Belt conveyors stand on members that cross a raised deck, and this is one such member. Measured from the deck's centre line, it runs between two upright end plates, 150 wide and 80 mm high, whose inner faces are at ±929 mm; the conveyors' feet rest level with the plates' top edges and have 9 mm holes at ±452 and ±632, or at ±772 mm, with a cable tray at 862 mm on one side. Each foot presses down with up to 1 kN, fitters reach the feet only from above, and 120 members are needed a year for a dry, dusty hall.

The feet are screwed down from above, so I want threads in the member itself and no loose nuts below. An 80 x 50 x 8 mm channel in S235 gives an M8 screw a full 8 mm of thread in its top flange; a thin-walled tube would not.

It is sawn to 1,858 mm to fit between the end plates and stands with its 80 mm web upright, as high as they are. Four feet at 1 kN bend it most: 1,000 x (477 + 297) = 774 Nm, which is under 30 MPa even at a screw hole.

All the hole positions, including the tray's, are drilled and tapped on both sides of the middle. One part then serves every conveyor and can be turned end for end, but its drilled flange must be on top. It is welded to its end plates and powder-coated with them.

The model, in CadQuery:

```python
"""Cross member. It lies along z, with z = 0 on the deck's centre line, and its top flange faces +x."""

import cadquery as cq

HEAVY = 15.88
SIDES = (-1, 1)
INSIDE = 945  # from the middle to the outer face of the end plates
CROSS_CHANNEL = (80, 50, 8)
CROSS_LENGTH = 2 * (INSIDE - HEAVY)
TRAY_Y = 862
TURNER = (1394, 300, 400, 2, 20)
WIDE = (2260, 1380, 620, 4, 30)
BELT_MARGIN = 40
SIDE_BOLT = 42
TURNER_SPAN = 180
TURNER_SIDE_Y = 410


def channel_section(width, height, wall):
    """Its back lies on the x axis, and it opens toward +y."""
    outer, inner = width / 2, width / 2 - wall
    return (
        cq.Workplane("XY")
        .polyline([
            (-outer, 0), (outer, 0), (outer, height), (inner, height),
            (inner, wall), (-inner, wall), (-inner, height), (-outer, height),
        ])
        .close()
    )


def side_y(kind):
    """Inner face of a belt conveyor's side plate."""
    return TURNER_SIDE_Y if kind == TURNER else kind[1] / 2 + BELT_MARGIN


CROSS_HOLES_Y = (side_y(TURNER) + SIDE_BOLT, side_y(TURNER) + TURNER_SPAN + SIDE_BOLT, side_y(WIDE) + SIDE_BOLT)

channel = (
    channel_section(*CROSS_CHANNEL)
    .extrude(CROSS_LENGTH / 2, both=True)
    .copyWorkplane(cq.Workplane("YZ", origin=(CROSS_CHANNEL[0] / 2, 0, 0)))
    .pushPoints([(CROSS_CHANNEL[1] / 2, s * y) for s in SIDES for y in (*CROSS_HOLES_Y, TRAY_Y)])
    .hole(8, CROSS_CHANNEL[2])
)

result = channel
```
